Eight light strips show people what the vehicle is about to do. For each we need a lens that also houses its LED board: 160 a year.

The strip looks out through a window of 340 x 38 mm, corner radius 4, in an 8 mm steel wall. Datum is the middle of the window on the wall's inner face. Two M3 threads, 5 deep, open inward at ±178 along the strip; M3 x 16 screws are in stock. The board is 332 x 32 x 1.6 mm, with LEDs up to 2 mm tall on the side that looks out. It will be potted in from behind with its lead. The lens sits close to the floor, where it meets splashes, grit and shoes. The row of LEDs should read as an even bar of light.

Making housing and lens one piece removes a joint that could leak. I mill it from opal acrylic plate, since 160 a year does not pay for a mould.

A nose of 339.4 x 37.4 fills the window with 0.3 mm of play all round and stands 2 mm proud, so dirt does not collect in a recess. Behind the wall, a flange of 372 x 50 x 12 takes the screws; an M3 x 16 then enters its thread by 4 mm. Both screw holes are slots of 3.4 x 5, long along the strip: over the 356 mm between the screws, acrylic moves 0.02 mm per K more than steel. Round 3.4 mm holes allow only 0.4 mm in all, so a lens fitted at 20 °C would pull on its screws below freezing and could crack there. The slots allow 2 mm, which is enough for any frost. The screws are tightened to only 0.3 N m, so that the lens can slide under their heads.

The flange's back has two steps. A tub of 336 x 36, 7 deep, takes the board and the resin. A pocket of 326 x 26, 3 deeper, leaves room for the LEDs and forms the ledge on which the board rests. That leaves 12 mm of opal material in front of the LEDs to spread their light and take kicks.

The part in build123d (millimetres):

```python
"""Light lens."""

from functools import cache
from build123d import *

LIGHT_L = 340
LIGHT_H = 38
LENS_L = 372
LENS_H = 50
LENS_FLANGE = 12
LENS_PROUD = 2
LIGHT_SCREWS = 178
LENS_PLAY, LENS_TUB, LENS_POCKET = 0.6, (336, 36, 7), (326, 26, 3)  # the board lies potted in the lens
LENS_SLOT = 5  # its screw holes are this long, since acrylic moves more than steel
BAND_T = 8
CLEAR = {3: 3.4, 4: 4.5, 5: 5.5, 6: 6.6, 8: 9, 10: 11, 12: 13.5, 14: 15.5, 16: 17.5}
CUT = Mode.SUBTRACT


@cache
def make_light_lens():
    """Origin: the middle of the window, on the wall's inner face; z looks out."""
    with BuildPart() as p:
        with BuildSketch():
            RectangleRounded(LENS_L, LENS_H, 4)  # flange
        extrude(amount=-LENS_FLANGE)
        with BuildSketch():
            RectangleRounded(LIGHT_L - LENS_PLAY, LIGHT_H - LENS_PLAY, 4)
        extrude(amount=BAND_T + LENS_PROUD)
        for (length, width, depth), z in ((LENS_TUB, -LENS_FLANGE), (LENS_POCKET, LENS_TUB[2] - LENS_FLANGE)):
            with BuildSketch(Plane.XY.offset(z)):
                RectangleRounded(length, width, 6)  # room for the board, and for its LEDs
            extrude(amount=depth, mode=CUT)
        with BuildSketch():
            with Locations(*[(s * LIGHT_SCREWS, 0) for s in (-1, 1)]):
                SlotOverall(LENS_SLOT, CLEAR[3])
        extrude(amount=-LENS_FLANGE, mode=CUT)
    return p.part


result = make_light_lens()
```
